A lost drone is found by its buzzer, which needs a seat on the rear spoke, a bar 8 mm wide and 10 mm high that can be entered from its inner end. The buzzer measures 25.4 x 14.5 x 9 mm. Its lead plugs into the end that faces the body, and its lamp and button, 4 mm either side of the middle, are at the other. Leads run along both sides of the spoke, from 7 mm off its centre line outward. The only loads are the buzzer's 5 g, vibration and landing shocks. It lives outdoors in rotor wash, and 60 a year are needed.

I make one hollow piece, sintered in PA12: a closed sleeve for the spoke with a box on top. The sleeve's channel is 8.3 x 10.3 mm, so it slides along the bar with 0.3 mm of play and is then bonded. It is 13.2 mm wide outside, which leaves the leads their room.

The box is 27 x 18 x 12.5 mm with 1.6 mm walls, and open toward the body. The buzzer slides in from there and its plug stays within reach. Nothing in the print stops it from shaking out again, so a bead of silicone at the mouth, clear of the plug, holds it; a knife parts the bead. The far wall has two 4.4 mm holes for lamp and button, and the roof a 2.6 mm hole for the sound.

Two 3 mm grooves across the underside give cable ties a seat where they can't creep along the spoke.

CAD program (build123d, mm):

```python
"""Buzzer holder. Pushed along the rear spoke; z = 0 is the spoke's top."""

from build123d import *

PRINT_PLAY = 0.3  # between a printed piece and what it fits
ARM_TIP_H = 10
BRACE_W = 8
BRACE_H = ARM_TIP_H
BUZZER_L = 27
BUZZER_W = 18
BUZZER_H = 12.5
BUZZER_WALL = 1.6
UP = (Align.CENTER, Align.CENTER, Align.MIN)
DOWN = (Align.CENTER, Align.CENTER, Align.MAX)

with BuildPart() as holder:
    Box(BUZZER_L, BUZZER_W, BUZZER_H, align=UP)
    Box(BUZZER_L, BRACE_W + 2 * BUZZER_WALL + 2, BRACE_H + 2.7, align=DOWN)
    fillet(holder.edges().filter_by(Axis.X).group_by(Axis.Z)[-1], 1)
    Box(BUZZER_L, BRACE_W + PRINT_PLAY, BRACE_H + PRINT_PLAY, align=DOWN, mode=Mode.SUBTRACT)
    with Locations((-BUZZER_WALL, 0, BUZZER_H / 2)):
        Box(BUZZER_L, BUZZER_W - 2 * BUZZER_WALL, BUZZER_H - 2 * BUZZER_WALL, mode=Mode.SUBTRACT)
    with Locations([(s * 8, 0, -BRACE_H - 2.7) for s in (-1, 1)]):  # seats for cable ties
        Box(3, BUZZER_W, 2.4, mode=Mode.SUBTRACT)
    with Locations((4, 0, BUZZER_H)):  # sound hole
        Cylinder(1.3, 3 * BUZZER_WALL, mode=Mode.SUBTRACT)
    with Locations([Location((BUZZER_L / 2, s * 4, BUZZER_H / 2), (0, 90, 0)) for s in (-1, 1)]):  # lamp and button
        Cylinder(2.2, 3 * BUZZER_WALL, mode=Mode.SUBTRACT)

result = holder.part
```
